- Fixed foot of a welding robot; everything above turns on it. 300 a year.
- Datum: floor, on the turning axis; x points to the rear.
- Floor: four M16 anchors on a 300 mm square; two 10 mm dowels at x ±125, y -160.
- Reducer output, 135 mm across, sits at height 148. Six M14 x 40 screws on a 96 mm circle come from below. A 10 mm dowel stands out 10 mm at radius 55.
- A turning lip, 301 mm across, reaches down to 163; its seal wipes a face at 168.
- A 25 mm pin on the turning part, at radius 131, reaches down to 147. Stop it 171 degrees either way from the front; it pushes with 29 kN.
- Two cables, 14.5 and 12 mm, roll in a loop of about 100 mm radius round the axis, and leave to the rear.
- Connector box: upright face at x 249, four M6 at 154 x 86 mm, centred at height 64.
- Cable saddle: two M5, 16 mm apart, on a pad at height 22, radius 100, 28 degrees from x toward y. Cable shelf: two M5 at height 123, radius 135, at -60 and 45 degrees.
- Drain hose for the reducer's grease, 8 mm: M10x1 fitting under the reducer at x 32.4; M16x1.5 gland in the pedestal's rear and M16x1.5 union in the side wall at +y, x 205, both at height 70.
- Earth screw: M6 at radius 134, -24 degrees. Zero pin: 6 mm, reaches 12 mm down into the face at 168, at x 119, y 121.
- Load: 500 N m tilting at rest, about 1200 N m when the shoulder drives at its peak; 1029 N m turning. Splash and dust.

The base must be stiff and hold a cable loop, so it is a drum round a pedestal, sand-cast in ductile iron. One core forms the cable room and its way to the rear, another the pedestal.

- The foot is 344 mm square. Only four corner pads, standing 4 mm proud, touch the floor, so little is milled and the foot does not rock on its middle.
- The pedestal, 156 mm across, ends in a 21 mm plate for the M14 screws. A 4 mm deep seat centres the reducer, and a radial slot takes the dowel, so the two never fight.
- The room between pedestal and drum is 72 mm wide, enough for both cables to roll.
- The drum's mouth is bored to 304 mm, which leaves 1.5 mm round the lip.
- The stop is a tooth 16 mm wide on the rear wall. An 80 mm wide ledge under it spreads the 29 kN into the drum.

The part in CadQuery (millimetres):

```python
"""Base."""

import math
import cadquery as cq

DRAFT = 1.3  # of the castings, degrees
FIT = 0.03  # play of a spigot in its H7 seat
LEAD_IN = 0.5
PITCH = {5: 0.8, 6: 1}  # ISO metric coarse
HARD_WASHER = (15, 24, 2.5)  # ISO 7092, 300 HV, under the screws on the reducer's output: bore, outside, thickness

# cycloidal reducer RV-40E, 121 to 1, 412 N m
OUTPUT_D, OUTPUT_PCD = 135, 96
OUTPUT_DOWEL = (10, 20, 55)  # in the output face: diameter, length, how far from the axis
MODULE = 0.9
OUTPUT_SCREW_ANGLES, OUTPUT_DOWEL_ANGLE = (58, 90, 122), 40
DOWEL_FLOAT = 0.5  # how far an output's dowel may lie in or out along its slot in the link
PINION_TEETH = 18
CRANK_TEETH = 54
PINION_ROOM = (24, 8)  # for the head of its end screw
FOOT, FOOT_CORNER, FOOT_TOP = 344, 18, 27
FOOT_PAD, FOOT_RELIEF = 72, 4
ANCHOR_SPACING, DOWEL_SPACING, DOWEL_Y = 300, 250, -160
DRUM_R, DRUM_TOP, DRUM_BORE = 164, 168, 304
BASE_FLOOR, PEDESTAL_R, PEDESTAL_WALL = 16, 78, 12
J1_HEIGHT, OUTPUT_PLATE, OUTPUT_PILOT = 148, 21, 4
NECK_END, NECK_WIDTH, NECK_TOP = 249, 180, 124
TUNNEL = (156, 96, 28)  # width, height, corner
STOP_TOOTH, CORBEL, CORBEL_Z = (127, 16, 160), 80, (128, 143)  # inner radius, width and top of the J1 stop, and the ledge that braces it
FLOOR_PAD, LOOP_R = (28, 32, 22), 100  # angle, width and top of the saddle's pad; radius of the J1 cable loop
SHELF_Z = 123
SHELF_LUGS, SHELF_LUG_R, SHELF_LUG = (-60, 45), 135, 20  # angles, radius of the screws, width
EARTH_AT, EARTH_BOSS, EARTH_FACE = (134, -24), (18, 6), (20, 1.5)  # radius and angle; diameter and height of the boss, and of the cut that faces it
HOSE_Z, DRAIN_X = 70, 205  # the drain hose of J1 runs from the pedestal to the neck's side wall at +y
ZERO_PIN, ZERO_PIN_AT, ZERO_RIB = 6, (119, 121), 32  # at J1's zero a pin drops through the turret into a rib of the drum
SADDLE_SCREWS = [(0, -8), (0, 8)]


def level(z):
    return cq.Plane((0, 0, z), (1, 0, 0), (0, 0, 1))


def ring(pcd, count, start=0.0):
    return [(pcd / 2 * math.cos(a), pcd / 2 * math.sin(a)) for a in (math.radians(start + 360 * k / count) for k in range(count))]


def polar(radius, angle):
    return ring(2 * radius, 1, angle)[0]


def radial(angle, z):
    """The level plane whose x points away from J1 at that angle."""
    return cq.Plane((0, 0, z), (*polar(1, angle), 0), (0, 0, 1))


def corners(width, height, centre=(0, 0)):
    return [(centre[0] + u * width / 2, centre[1] + v * height / 2) for u, v in ((1, 1), (-1, 1), (-1, -1), (1, -1))]


def rod(d, start, end, plane, at=((0, 0),)):
    """Cylinders along the plane's z axis."""
    return cq.Workplane(plane).workplane(offset=start).pushPoints(list(at)).circle(d / 2).extrude(end - start)


def slab(x, y, z, plane=level(0)):
    """A block between three pairs of limits."""
    return (
        cq.Workplane(plane)
        .workplane(offset=z[0])
        .center((x[0] + x[1]) / 2, (y[0] + y[1]) / 2)
        .rect(x[1] - x[0], y[1] - y[0])
        .extrude(z[1] - z[0])
    )


def tapped(plane, at, size, depth):
    """Threaded holes below the plane, whose drill goes on for three pitches."""
    pitch = PITCH[size]
    return rod(size, -depth, 1, plane, at).union(rod(size - pitch, -depth - 3 * pitch, 0, plane, at))


NECK_FACE = cq.Plane((NECK_END, 0, 0), (0, 1, 0), (1, 0, 0))
TUNNEL_Z = BASE_FLOOR + TUNNEL[1] / 2
NECK_SCREWS = corners(154, 86, (0, TUNNEL_Z))
PAD_TOP, EARTH_TOP = radial(FLOOR_PAD[0], FLOOR_PAD[2]), BASE_FLOOR + EARTH_BOSS[1]
NECK_WALL = NECK_WIDTH / 2 - (HOSE_Z - FOOT_RELIEF) * math.tan(math.radians(DRAFT))
SHELF_SCREWS = [polar(SHELF_LUG_R, angle) for angle in SHELF_LUGS]


def base_body():
    drum = (
        cq.Workplane(cq.Plane((0, 0, FOOT_RELIEF), (0, 1, 0), (0, 0, 1)))
        .circle(DRUM_R)
        .extrude(DRUM_TOP - FOOT_RELIEF, taper=DRAFT)
    )
    neck = (
        cq.Workplane("XY", origin=((100 + NECK_END + 20) / 2, 0, FOOT_RELIEF))
        .rect(NECK_END + 20 - 100, NECK_WIDTH)
        .extrude(NECK_TOP - FOOT_RELIEF, taper=DRAFT)
        .faces(">Z").edges().fillet(12)
    )
    # the corner where the neck meets the drum
    body = (
        drum.union(neck)
        .edges(cq.selectors.BoxSelector((95, -100, 0), (185, 100, NECK_TOP + 5), boundingbox=True))
        .fillet(6)
    )

    foot = (
        cq.Workplane("XY", origin=(0, 0, FOOT_RELIEF))
        .placeSketch(cq.Sketch().rect(FOOT, FOOT).vertices().fillet(FOOT_CORNER))
        .extrude(FOOT_TOP - FOOT_RELIEF, taper=DRAFT)
        .faces(">Z").edges().fillet(2)
    )
    body = (
        body.union(foot)
        .edges()
        .filter(lambda e: e.geomType() == "CIRCLE" and e.radius() > DRUM_R / 2 and abs(e.Center().z - FOOT_TOP) < 0.01)
        .fillet(4)
    )
    body = body.cut(cq.Workplane(NECK_FACE).rect(500, 500).extrude(50))

    rib = (
        cq.Workplane("XY", origin=(0, 0, FOOT_RELIEF))
        .moveTo(*ZERO_PIN_AT)
        .circle(ZERO_RIB / 2)
        .extrude(DRUM_TOP - FOOT_RELIEF, taper=DRAFT)
    )
    pads = (
        cq.Workplane("XY")
        .rarray(FOOT - FOOT_PAD, FOOT - FOOT_PAD, 2, 2)
        .rect(FOOT_PAD, FOOT_PAD)
        .extrude(FOOT_RELIEF)
        .edges("|Z").fillet(FOOT_CORNER)
    )
    return body.union(rib).union(pads)


def base_room():
    """The ring-shaped room for the cable loop, and its way to the connector box."""
    wall, rim, top = DRUM_BORE / 2 - 2, J1_HEIGHT + OUTPUT_PILOT, DRUM_TOP + 9
    room = (
        cq.Workplane("XY", origin=(0, 0, BASE_FLOOR))
        .circle(wall)
        .circle(PEDESTAL_R)
        .extrude(top - BASE_FLOOR)
        .faces("<Z").edges().fillet(5)
    )
    room = room.union(rod(2 * PEDESTAL_R + 20, rim, top, level(0)))
    tunnel = (
        cq.Workplane("YZ", origin=(120, 0, TUNNEL_Z + 0.5))
        .rect(TUNNEL[0], TUNNEL[1] - 1)
        .extrude(NECK_END + 5 - 120)
        .edges("|X").fillet(TUNNEL[2])
    )
    room = room.union(tunnel)
    room = room.cut(slab((STOP_TOOTH[0], DRUM_R), (-STOP_TOOTH[1] / 2, STOP_TOOTH[1] / 2), (CORBEL_Z[0], STOP_TOOTH[2])))
    room = room.cut(slab((STOP_TOOTH[0], DRUM_R), (-CORBEL / 2, CORBEL / 2), CORBEL_Z))
    for angle in SHELF_LUGS:
        lug = slab((SHELF_LUG_R - SHELF_LUG / 2, DRUM_R), (-SHELF_LUG / 2, SHELF_LUG / 2), (-SHELF_LUG, 0), radial(angle, SHELF_Z))
        room = room.cut(lug.edges("|Z").fillet(4))
    room = room.cut(rod(EARTH_BOSS[0], -BASE_FLOOR, 0, level(EARTH_TOP), [polar(*EARTH_AT)]))
    return room.cut(slab((PEDESTAL_R - 8, DRUM_R), (-FLOOR_PAD[1] / 2, FLOOR_PAD[1] / 2), (-FLOOR_PAD[2], 0), PAD_TOP))


def pedestal_room():
    return (
        cq.Workplane("XY", origin=(0, 0, FOOT_RELIEF))
        .circle(PEDESTAL_R - PEDESTAL_WALL + 3)
        .extrude(J1_HEIGHT - OUTPUT_PLATE - 2 - FOOT_RELIEF, taper=1.5)
        .faces(">Z").edges().fillet(5)
    )


base = base_body().cut(base_room()).cut(pedestal_room())
base = base.cut(rod(DRUM_BORE, STOP_TOOTH[2] + 1, DRUM_TOP, level(0)))  # the turret's lip runs in here

# seat of the reducer's output, with a lead-in
seat_r = (OUTPUT_D + FIT) / 2
seat = (
    cq.Workplane("XZ", origin=(0, 0, J1_HEIGHT + OUTPUT_PILOT))
    .polyline([(0, -OUTPUT_PILOT), (seat_r, -OUTPUT_PILOT), (seat_r, -LEAD_IN), (seat_r + LEAD_IN, 0), (0, 0)])
    .close()
    .revolve(360, (0, 0, 0), (0, 1, 0))
)
base = base.cut(seat)
base = base.cut(rod(PINION_ROOM[0], -PINION_ROOM[1], 0, level(J1_HEIGHT)))

# a radial slot, H7 across: the spigot alone centres a reducer's output, and the dowel only clocks it
dowel_slot = (
    cq.Workplane("XY", origin=(0, 0, J1_HEIGHT))
    .pushPoints([polar(OUTPUT_DOWEL[2], OUTPUT_DOWEL_ANGLE)])
    .slot2D(2 * DOWEL_FLOAT + OUTPUT_DOWEL[0], OUTPUT_DOWEL[0], OUTPUT_DOWEL_ANGLE)
    .extrude(-(OUTPUT_DOWEL[1] / 2 + 0.3))
)
base = base.cut(dowel_slot)

# anchors, for M16
anchors = corners(ANCHOR_SPACING, ANCHOR_SPACING)
base = base.cut(rod(18, -1, FOOT_TOP, level(0), anchors))
base = base.cut(rod(32, FOOT_TOP - 2, FOOT_TOP + 1, level(0), anchors))

# dowels, 10 H7
base = base.cut(rod(10, -1, FOOT_TOP + 1, level(0), [(-DOWEL_SPACING / 2, DOWEL_Y), (DOWEL_SPACING / 2, DOWEL_Y)]))

# floor: hold the casting on the mill, and are plugged after
base = base.cut(rod(10, FOOT_RELIEF - 1, BASE_FLOOR, level(0), ring(240, 4, 45)))

# saddle and shelf
base = base.cut(tapped(PAD_TOP, [(LOOP_R + u, v) for u, v in SADDLE_SCREWS], 5, 12.5))
base = base.cut(tapped(level(SHELF_Z), SHELF_SCREWS, 5, 12))

# earth point on a boss, spot-faced to bare metal and kept free of paint
earth_face = level(EARTH_TOP - EARTH_FACE[1])
base = base.cut(tapped(earth_face, [polar(*EARTH_AT)], 6, 11))
base = base.cut(rod(EARTH_FACE[0], 0, EARTH_FACE[1] + 1, earth_face, [polar(*EARTH_AT)]))

# hose and drain, M16x1.5
hose_face = cq.Plane((PEDESTAL_R, 0, HOSE_Z), (0, 1, 0), (1, 0, 0))
base = base.cut(rod(16, -PEDESTAL_WALL - 1, 1, hose_face))
drain_face = cq.Plane((DRAIN_X, NECK_WALL, HOSE_Z), (1, 0, 0), (0, 1, math.tan(math.radians(DRAFT))))
base = base.cut(rod(16, -(NECK_WALL - TUNNEL[0] / 2 + 1), 1, drain_face))

# zero pin, H7
base = base.cut(rod(ZERO_PIN, -12.3, 1, level(DRUM_TOP), [ZERO_PIN_AT]))
base = base.cut(rod(ZERO_PIN - 0.2, -13.3, 0, level(DRUM_TOP), [ZERO_PIN_AT]))

# neck
base = base.cut(tapped(NECK_FACE, NECK_SCREWS, 6, 14))

# screws of the reducer's output: three on each side, between the two crank gears
back = cq.Plane((0, 0, J1_HEIGHT - OUTPUT_PLATE), (1, 0, 0), (0, 0, -1))
output_circle = [p for start in OUTPUT_SCREW_ANGLES for p in ring(OUTPUT_PCD, 2, start)]
base = base.cut(rod(HARD_WASHER[0], -OUTPUT_PLATE, 1, back, output_circle))
base = base.cut(rod(HARD_WASHER[1] + 1, 0, 5, back, output_circle))

# grease port, M10x1, for the fitting of the drain hose
crank = [(MODULE * (PINION_TEETH + CRANK_TEETH) / 2, 0)]
base = base.cut(rod(10, -10, 1, back, crank))
base = base.cut(rod(9, -OUTPUT_PLATE, 0, back, crank))
base = base.cut(rod(16, 0, 5, back, crank))

result = base
```
